A small pilot's camera has to tilt between two fixed cheeks, 30 mm apart, at a drone's nose.

Datum: the tilt axis; y is rearward and z up, with the camera level.
- Camera: 19 mm square, from y = -6 to 7, centred on the axis. M2 screws pass through the cheeks into its sides, on the axis. Its plug is at the back.
- Tilt: 0 to 40° up, set by hand. An M3 screw in an arc slot of each cheek, 13 mm below the axis, locks it; each needs a durable thread.
- A flat front cover has two 2.2 mm tapping screws at x = ±5, z = -14, reaching 5 mm in.
- Keep clear at every tilt: a plate whose edge is at y = 17, z = 4 to 6, and a 6 mm bar across at y = 10, z = -24.
- The camera weighs 9 g; landing shock 600 m/s². Outdoors; 4,000 a year.

The cradle is a box with a camera pocket on top and a bay below for the screws. Walls of 2 mm in PA6-GF30 are ample, since the camera pulls with only 5.4 N in a landing. Moulding gives pocket, bosses and ribs in one piece.

It is 29.6 mm wide, 0.2 mm short of each cheek, so the lock screws can draw the cheeks onto it. The pocket is 19.4 mm square and the camera enters from the front; a 14 mm window behind lets its plug through. The box reaches 12 mm up and 9 mm back. At 40° its rear corner clears the plate by about 2.5 mm. Its floor, at z = -20, passes 1 mm over the bar.

The lock screws will be turned often, so they get heat-set inserts in 8 mm bosses. The flanks are cored round those bosses and the pivot's by a slide on each side, and the bay is cored from behind. That keeps thick lumps, which would sink, out of the moulding. For the same reason each insert's boss is round and ends 1 mm above the floor: run into the floor at its full 8 mm width, it would leave 5 mm of solid plastic between the insert's hole and the underside, where the walls have 2 mm. It rises only 3.1 mm from the flank, so it needs no rib to the floor. The slide's steel is 1 mm thick under the boss, which leaves room for radii of 0.4 mm at the bottom of the flanks' pockets.

The part in FreeCAD (millimetres):

```python
"""Camera cradle. About the pivot. The camera goes in from the front; the bay under it is cored from behind, and the flanks, which the cheeks cover, from the sides."""

import math
import FreeCAD as App
import Part
from FreeCAD import Vector

M2_CLEAR = 2.4
DRAFT = 1
FINE_DRAFT = 0.6
SHUT_DRAFT = 3
CAM_W = 19
CAM_BACK = 7
CRADLE_W, CRADLE_FRONT, CRADLE_BACK, CRADLE_UP, CRADLE_DOWN = 29.6, 11.5, 9, 12, 20
CRADLE_WALL, CRADLE_FILLET, CRADLE_PLAY, CRADLE_WINDOW = 2, 1, 0.4, 14  # the window is for the camera's plug
CRADLE_BAY_W, PIVOT_BOSS_D, INSERT_BOSS_D, SCREW_BOSS_D, SCREW_BOSS_L = 17.6, 5.5, 8, 4.6, 6.5
INSERT_D, INSERT_DEEP, SCREW_PILOT = 4, 4.5, 1.8  # for heat-set inserts M3 and the bezel's screws
TILT_R = 13  # the lock screws' radius from the pivot
FLANK_FILLET = 0.4  # fits twice into the 1 mm between an insert's boss and the floor
BEZEL_SCREWS = [(-5, -14), (5, -14)]


def rounded(width, height, radius, z=0):
    """A rectangle with round corners, centred on the z axis."""
    x, y = width / 2 - radius, height / 2 - radius
    corners = [Part.makeCircle(radius, Vector(cx, cy, z), Vector(0, 0, 1), angle, angle + 90)
               for cx, cy, angle in ((x, y, 0), (-x, y, 90), (-x, -y, 180), (x, -y, 270))]
    edges = []
    for corner, following in zip(corners, corners[1:] + corners[:1]):
        edges += [corner, Part.makeLine(corner.Vertexes[-1].Point, following.Vertexes[0].Point)]
    return Part.Wire(edges)


def drafted(width, height, radius, depth, taper):
    """A rounded block from z = 0 to depth; it narrows with a positive taper."""
    inset = abs(depth) * math.tan(math.radians(taper))
    return Part.makeLoft([rounded(width, height, radius),
                          rounded(width - 2 * inset, height - 2 * inset, radius - inset, depth)], True, True)


def round_floor(room, radius):
    """Rounds the edges at z = 0."""
    return room.makeFillet(radius, [e for e in room.Edges if abs(e.CenterOfMass.z) < 0.01])


def facing_front(shape, y, x=0, z=0):
    """Stands a shape up, so that its z axis points to the front."""
    return shape.transformed(App.Placement(Vector(x, y, z), App.Rotation(Vector(1, 0, 0), 90)).toMatrix())


def pocket_from(width, height, corner, depth, radius):
    """The room of a moulded pocket: it widens from its floor, whose edges are rounded."""
    return round_floor(drafted(width, height, corner, depth, -FINE_DRAFT), radius)


def flank_pocket(side):
    """What is cored out of the cradle's flank at +x (side 1) or -x (side -1), round the bosses of pivot and insert."""
    w, floor = CRADLE_WALL, (CAM_W + CRADLE_PLAY) / 2 + CRADLE_WALL
    depth = CRADLE_W / 2 - floor + 1
    inset = depth * math.tan(math.radians(DRAFT))
    pocket = drafted(CRADLE_FRONT + CRADLE_BACK - 2 * w, CRADLE_UP + CRADLE_DOWN - 2 * w, CRADLE_FILLET + 0.2, depth, -DRAFT)
    pocket.translate(Vector(side * (CRADLE_BACK - CRADLE_FRONT) / 2, (CRADLE_UP - CRADLE_DOWN) / 2, 0))
    pocket = pocket.cut(Part.makeCone(PIVOT_BOSS_D / 2, PIVOT_BOSS_D / 2 - inset, depth))
    # clear of the floor, so that no thick lump lies under the insert
    pocket = pocket.cut(Part.makeCone(INSERT_BOSS_D / 2, INSERT_BOSS_D / 2 - inset, depth, Vector(0, -TILT_R, 0)))
    pocket = round_floor(pocket, FLANK_FILLET)
    # x to y, y to z, z to x; then half a turn about z for the side at -x
    turn = App.Rotation(Vector(0, 0, 1), 90 - 90 * side) * App.Rotation(Vector(1, 1, 1), 120)
    return pocket.transformed(App.Placement(Vector(side * floor, 0, 0), turn).toMatrix())


def screw_boss_outline(inset, z):
    """Round below, straight up into the wall above."""
    r, top = SCREW_BOSS_D / 2 - inset, (SCREW_BOSS_D + CRADLE_WALL) / 2 - inset
    arc = Part.makeCircle(r, Vector(0, 0, z), Vector(0, 0, 1), 180, 360)
    sides = Part.makePolygon([Vector(r, 0, z), Vector(r, top, z), Vector(-r, top, z), Vector(-r, 0, z)])
    return Part.Wire([arc] + sides.Edges)


w, seat, middle = CRADLE_WALL, (CAM_W + CRADLE_PLAY) / 2, (CRADLE_UP - CRADLE_DOWN) / 2
bay_top, bay_floor = -seat - w, w - CRADLE_DOWN

front, back = [facing_front(drafted(CRADLE_W, CRADLE_UP + CRADLE_DOWN, 2, depth, FINE_DRAFT), 0, z=middle)
               for depth in (CRADLE_FRONT, -CRADLE_BACK)]
cradle = front.fuse(back).removeSplitter()

for side in (1, -1):
    cradle = cradle.cut(flank_pocket(side))

camera = pocket_from(2 * seat, 2 * seat, CRADLE_FILLET + 0.5, CAM_BACK + CRADLE_FRONT + 1, CRADLE_FILLET)
cradle = cradle.cut(facing_front(camera, CAM_BACK))

window = drafted(CRADLE_WINDOW, CRADLE_WINDOW, 2, 2 * w, -SHUT_DRAFT)
cradle = cradle.cut(facing_front(window, CRADLE_BACK))

bay = pocket_from(CRADLE_BAY_W, bay_top - bay_floor, CRADLE_FILLET + 0.2, -CRADLE_FRONT - CRADLE_BACK, CRADLE_FILLET)
cradle = cradle.cut(facing_front(bay, w - CRADLE_FRONT, z=(bay_top + bay_floor) / 2))

boss_l = SCREW_BOSS_L - w / 2
boss = Part.makeLoft([screw_boss_outline(0, 0),
                      screw_boss_outline(boss_l * math.tan(math.radians(DRAFT)), -boss_l)], True, True)
for x, z in BEZEL_SCREWS:
    cradle = cradle.fuse(facing_front(boss, w / 2 - CRADLE_FRONT, x, z))
cradle = cradle.removeSplitter()

for x, z in BEZEL_SCREWS:
    cradle = cradle.cut(Part.makeCylinder(SCREW_PILOT / 2, SCREW_BOSS_L, Vector(x, -CRADLE_FRONT, z), Vector(0, 1, 0)))
cradle = cradle.cut(Part.makeCylinder(M2_CLEAR / 2, CRADLE_W + 2, Vector(-CRADLE_W / 2 - 1, 0, 0), Vector(1, 0, 0)))
for side in (1, -1):
    cradle = cradle.cut(Part.makeCylinder(INSERT_D / 2, INSERT_DEEP, Vector(side * CRADLE_W / 2, 0, -TILT_R), Vector(-side, 0, 0)))

result = cradle
Part.show(result)
```
